- Removable back of an electrical cabinet, through which its cooling air enters and leaves.
- Datum: the cabinet's centre line and underside.
- Opening to close: x ±255, from z 110 to 1570. The cabinet's back is 600 wide and 1600 high; cable glands below reach up to z 75.
- M5 nuts in the frame at x ±275, z 130, 480, 800, 1200 and 1560.
- A 120 mm fan, with its own filter guard and screws on a 105 square, blows in at z 180.
- The fan runs on 220 V, so the panel is earthed, by a strap to an M6 weld stud on its inner face at x -85, z 180.
- Warm air collects above the switchgear (top edge at z 780), behind the computer (z 1030 to 1180) and under the roof.
- Nothing thicker than 6 mm may pass in.
- Dusty workshop. 60 a year.

A flat laser-cut sheet does this job: all its features but the earth stud are holes, and ten screws on the frame keep it flat, so 1.5 mm DC01 without folds suffices. The stud, a bought part that the model leaves out, is welded on first; then the panel is powder coated, with the stud and its flange masked, since the strap's lug needs bare metal.

At 580 x 1490, from z 100 to 1590, it laps the opening by 35 at the sides, 10 below and 20 above, and stays clear of the glands.

The fan gets a round hole of 114, which its guard covers. Air leaves through three fields of slots at z 810, 1100 and 1480, one for each warm zone. Slots of 80 x 5 keep out anything over 5 mm. Each field has 24 of them, 95 cm² in all, so the three together open 284 cm² against the fan's 102 cm², and the air leaves more slowly than it enters.

Screw holes are 6 for M5, because ten nuts along a welded frame never sit exactly.

The model, in build123d:

```python
"""Rear panel, laid flat: y runs up from its lower edge, which is 100 above the cabinet's underside, and its outer face is at z = 0."""

from build123d import *

CUT = Mode.SUBTRACT
CLEAR = {3: 3.4, 4: 4.5, 5: 5.5, 6: 6.6, 8: 9, 10: 11, 12: 13.5}  # ISO 273 medium
SHEET = 1.5


def grid(us, vs):
    return [(u, v) for u in us for v in vs]


def corners(width, height, at=(0, 0)):
    return grid((at[0] - width / 2, at[0] + width / 2), (at[1] - height / 2, at[1] + height / 2))


REAR_W, REAR_Z, REAR_H = 580, 100, 1490
REAR_SCREW_X, REAR_SCREW_ZS = 275, (130, 480, 800, 1200, 1560)
FAN_Z = 180
FAN_W = 120
FAN_SCREWS = corners(105, 105)
VENT_ZS = (810, 1100, 1480)


def span(u0, u1, v0, v1, radius=0, mode=Mode.ADD):
    """A rectangle by its edges."""
    with Locations(((u0 + u1) / 2, (v0 + v1) / 2)):
        if radius:
            RectangleRounded(abs(u1 - u0), abs(v1 - v0), radius, mode=mode)
        else:
            Rectangle(abs(u1 - u0), abs(v1 - v0), mode=mode)


def pierce(points, d):
    """Round holes in a sketch."""
    with Locations(*points):
        Circle(d / 2, mode=CUT)


with BuildPart() as panel:
    with BuildSketch():
        span(-REAR_W / 2, REAR_W / 2, 0, REAR_H, 5)
        pierce(grid((-REAR_SCREW_X, REAR_SCREW_X), [z - REAR_Z for z in REAR_SCREW_ZS]), 6)
        with Locations(*[(0, z - REAR_Z) for z in VENT_ZS]):
            with GridLocations(100, 12, 4, 6):
                SlotOverall(80, 5, mode=CUT)
        with Locations((0, FAN_Z - REAR_Z)):
            Circle(FAN_W / 2 - 3, mode=CUT)
            pierce(FAN_SCREWS, CLEAR[4])
    extrude(amount=SHEET)

result = panel.part
```
